On a model tracked vehicle, a suspension crank swings 17.5° on a post that stands out from a 3 mm plate. Measure from the plate's outer face. The post fixes through a 4.1 mm hole in the plate, with a nut behind. The crank is 4 mm thick, its near face at 32.1 mm, and its bush has a 6 mm bore. A 1.5 mm stop plate with a 6.1 mm hole sits on the same post, just inside the crank. The next post is 17 mm away. The crank may push sideways with 100 N when one corner lands hard. Grit gets everywhere. 400 posts are made a year.

The load is bending: 100 N at the crank's middle, 34.1 mm out, gives 3410 N mm at the plate. A 9 mm stem keeps that to 48 MPa. The same 9 mm shoulder is what stands on the plate, on a face 8.4 mm across inside its 0.3 mm broken edge; the nut on its M4 thread must clamp with at least 3410 / 4.2 = 810 N to stop it tipping, which M4 does easily.

The post is turned from stainless 303 bar, which won't rust under the brass bush. The stem ends at 30.5 mm. A 5.92 mm journal follows, 5.7 mm long: stop plate 1.5, crank 4, and 0.1 mm of play on each side of the crank.

Beyond it an M4 thread takes washers and a lock nut. They tighten against the journal's end, so the crank stays free. A 3 mm undercut lets the thread be cut clean. Flats 7 mm apart, near the stem's outer end, hold the post while both nuts are tightened.

The part in OpenSCAD (millimetres):

```openscad
// Crank post.

$fn = 96;

PLAY = 0.1;  // at each side of a pivoting plate
EDGE = 0.3;  // lead-in on turned edges
GROOVE_EDGE = 0.1;  // lead-in on the low shoulder above the groove

TRACK_X = 116;
CRANK_T = 4;
// the rocker, a beam on the crank's inner side: its plate, and what is left once one side is faced
ROCKER_PLATE = 6;
ROCKER_T = 5.7;
PIVOT_D = 6;
ROCKER_FLANGE = [9, 1.8];  // its bush's flange
ROCKER_FACE = ROCKER_T - ROCKER_PLATE / 2;  // the faced side, from the track's middle
CRANK_X = TRACK_X + ROCKER_FACE + PLAY + ROCKER_FLANGE[1];
PLATE_X = 85.5;
PLATE_T = 3;
PLATE_OUT = PLATE_X + PLATE_T;
STOP_PLATE_T = 1.5;
CRANK_POST_L = CRANK_X - PLAY - STOP_PLATE_T - PLATE_OUT;
CRANK_POST_FLATS = [7, 6];  // across, long
CRANK_JOURNAL = CRANK_X + CRANK_T + PLAY - PLATE_OUT;

eps = 0.01;

// Two profile points that break the outer corner at the lower or upper end of a diameter.
function low_edge(d, z, edge = EDGE) = [[d / 2 - edge, z], [d / 2, z + edge]];
function high_edge(d, z, edge = EDGE) = [[d / 2, z - edge], [d / 2 - edge, z]];

CRANK_POST = concat(
    [[0, -9]],
    low_edge(4, -9),
    [[2, 0]],
    low_edge(9, 0),
    high_edge(9, CRANK_POST_L),
    [[(PIVOT_D - 0.08) / 2, CRANK_POST_L]],
    high_edge(PIVOT_D - 0.08, CRANK_JOURNAL),
    [[1.5, CRANK_JOURNAL], [1.5, CRANK_JOURNAL + 1.5]],
    low_edge(4, CRANK_JOURNAL + 1.5, GROOVE_EDGE),
    high_edge(4, CRANK_JOURNAL + 7.5),
    [[0, CRANK_JOURNAL + 7.5]]
);

module crank_post() {
    flats = CRANK_POST_FLATS[0];
    long = CRANK_POST_FLATS[1];
    difference() {
        rotate_extrude() polygon(CRANK_POST);
        // spanner flats
        for (s = [1, -1])
            translate([s * flats - flats / 2, -flats, CRANK_POST_L - long])
                cube([flats, 2 * flats, long + eps]);
    }
}

crank_post();
```
